This part anchors the palm-side heating springs round the socket of a prosthetic forearm. Datum: forearm axis, z toward the wrist, angles from the palm's middle toward the thumb.

- Socket: radius 36 mm at z = 9, narrowing 1.5°, with a 1 mm ledge above z = 11. From −25° to 11° it is 1.4 mm thicker, with a 3.4 mm ledge above z = 10.
- Fourteen thin springs, 4.2 mm off the socket, 2.35 mm either side of −64.8, −50.4, −36, 21.6, 36, 50.4 and 64.8°. Each has two 0.5 mm wires 3.3 apart, turned 45°; 1.8 mm ferrules bear at z = 9. Pull 8.8 N.
- Two thick springs at −18° and 3.6°, 5.2 mm off and leaning in 1.8° toward the wrist: 1.25 mm wires 7 apart, 3 mm ferrules at z = 7. Pull 58 N.
- All pull toward the wrist, reach 90 °C and go in from outside.
- Room: radius 45, z from 3 to 13.

20 a year.

All the pull goes toward the wrist, so the part hooks under the socket's ledges, and the glue keeps it from tipping off them. It is an arc of 146°, sintered in PA12, which bears the hot wires.

For the thin springs the plate is 2 mm thick, with 28 slots of 0.7 mm that stop the 1.8 mm ferrules. Slots open outward let each spring be laid in with its ferrules already crimped on. A skirt 1.2 mm thick runs down the socket to z = 4. It gives the glue its area and its height against tipping: the springs pull outside the ledges, which draws the skirt's foot away from the socket.

The thick springs pull over six times as hard. Over 44° the plate is therefore 3 mm thick, with a 1.7 mm skirt that steps out round the thicker wall, and four slots of 1.5 mm. A wire's 29 N acts 1.8 mm beyond the ledge: 29 × 1.8 / (7 × 3² / 6) = 5 MPa. Both wires of a spring, 58 × 1.8 = 104 N mm, also pull at the glue, which is 6 mm high there and, on the thicker wall, 11.8 mm wide for each spring: 104 / (11.8 × 6² / 6) = 1.5 MPa. It must therefore be an epoxy rated for 90 °C, on roughened faces.

The part in CadQuery (millimetres):

```python
"""Palm comb. The palm's middle lies at -y and the thumb at +x."""

import math
import cadquery as cq

COIL_APART = 1.65
TWIN_TURN = 45  # each twin stands askew in its row, which keeps every coil 0.6 from the next
COMB = 2
COMB_SLOT = 0.7
COMB_SKIRT = (1.2, 5)
COMB_GLUE = 0.05
PAIR_APART, PAIR_PITCH, PAIRS = 2.35, 14.4, 10  # half the distance within a pair; degrees between pairs; places for pairs in a row
ANCHOR_Z = 9
WRIST_WIRE = 1.25
WRIST_APART = 3.5
WRIST_PLACES = (3, 4, 5)  # the pair takes three places of the palm side's row
WRIST_STAND_OFF, WRIST_SLOPE = 5.2, 1.8  # from the socket to the coils' axes, and the degrees by which these lean in toward the wrist
WRIST_ANCHOR_Z = 7
WRIST_COMB, WRIST_COMB_ARC = (3, 8, 1.7), 41  # thickness, reach from the liner, thickness of its skirt
WRIST_LEDGE = (1.4, 3.4, 2.4)
LINER_R = 36.2
LINER_TAPER = 1.5
STAND_OFF = 4.2


def both(half):
    return -half, half


def turned(radius, angle):
    return radius * math.cos(math.radians(angle)), radius * math.sin(math.radians(angle))


def station(angle):
    """A frame on the cone of the actuators: x round it, y outward, z up the slope."""
    return cq.Location((0, 0, 0), (0, 0, 1), angle) * cq.Location((0, LINER_R + STAND_OFF, 0), (1, 0, 0), LINER_TAPER)


def liner_radius(z):
    return LINER_R - z * math.tan(math.radians(LINER_TAPER))


def wrist_station(angle):
    """The same frame for the thick coils, at that angle from the middle of their pair toward its +x."""
    return cq.Location((0, 0, 0), (0, 0, 1), WRIST_ANGLE - angle) * cq.Location((0, LINER_R + WRIST_STAND_OFF, 0), (1, 0, 0), WRIST_SLOPE)


ROW_ANGLES = [(k - (PAIRS - 1) / 2) * PAIR_PITCH for k in range(PAIRS)]
PALM_ANGLES = [180 + a for k, a in enumerate(ROW_ANGLES) if k not in WRIST_PLACES]
WRIST_ANGLE, WRIST_TWIN_OUT = 180 + ROW_ANGLES[WRIST_PLACES[1]], len(WRIST_PLACES) * PAIR_PITCH / 4
WRIST_SIDES = (-1, 1)  # in that pair's frame


def row_of(profile, middle, arc=PAIRS * PAIR_PITCH + 2):
    """A profile of radius and z, revolved over one row of actuators or another arc."""
    return (
        cq.Workplane("XZ")
        .polyline(profile)
        .close()
        .revolve(arc, (0, 0, 0), (0, 1, 0))
        .rotate((0, 0, 0), (0, 0, 1), middle - arc / 2)
    )


def wrist_anchor(side):
    return wrist_station(side * WRIST_TWIN_OUT) * cq.Location((0, 0, WRIST_ANCHOR_Z))


def anchor_place(angle, side):
    return station(angle) * cq.Location((side * PAIR_APART, 0, ANCHOR_Z))


def comb_slots(places, width, thick):
    """Each wire lies at the end of a slot that is open outward."""
    slot = cq.Workplane("XY").box(width, 5, thick + 1, centered=(True, False, True)).val()
    return cq.Compound.makeCompound([slot.moved(place * cq.Location((0, -width / 2, thick / 2))) for place in places])


def comb(middle, angles):
    """Holds the ferrules of one row of actuators, so that no hot wire touches the socket."""
    (thick, height), top = COMB_SKIRT, ANCHOR_Z + COMB
    wall, tip = liner_radius(ANCHOR_Z) + COMB_GLUE, liner_radius(ANCHOR_Z) + STAND_OFF + 2.4
    foot = liner_radius(ANCHOR_Z - height) + COMB_GLUE
    row = row_of([(foot, ANCHOR_Z - height), (foot + thick, ANCHOR_Z - height), (wall + thick, ANCHOR_Z - 1), (wall + thick + 0.9, ANCHOR_Z - 0.05), (tip, ANCHOR_Z + 0.06), (tip, top), (liner_radius(top) + COMB_GLUE, top)], middle)
    wires = [turned(t, TWIN_TURN) for t in both(COIL_APART)]
    places = [anchor_place(a, side) * cq.Location((x, y, 0)) for a in angles for side in (1, -1) for x, y in wires]
    return row.cut(comb_slots(places, COMB_SLOT, COMB))


def make_palm_comb():
    """The palm side's comb is stouter where it holds the coils of the wrist's bend."""
    (thick, reach, skirt), z, wall = WRIST_COMB, WRIST_ANCHOR_Z, WRIST_LEDGE[0] + COMB_GLUE
    foot, slope = ANCHOR_Z - COMB_SKIRT[1], math.tan(math.radians(WRIST_SLOPE))
    seat = [(out, z + (out - WRIST_STAND_OFF) * slope) for out in (wall + skirt, reach)]
    stout = [(wall + skirt, foot), *seat, (reach, z + thick), (COMB_GLUE + 0.2, z + thick), (COMB_GLUE + 0.2, foot)]
    room = [(-1, 0), (wall, 0), (wall, z + thick), (reach + 1, z + thick), (reach + 1, 2 * z), (-1, 2 * z)]
    places = [wrist_anchor(side) * cq.Location((x, 0, 0)) for side in WRIST_SIDES for x in both(WRIST_APART)]
    return (
        comb(270, PALM_ANGLES)
        .union(row_of([(liner_radius(level) + out, level) for out, level in stout], WRIST_ANGLE + 90, WRIST_COMB_ARC + 2.6))
        .cut(row_of([(liner_radius(level) + out, level) for out, level in room], WRIST_ANGLE + 90, WRIST_COMB_ARC))
        .cut(comb_slots(places, WRIST_WIRE + 0.25, thick))
    )


result = make_palm_comb()
```
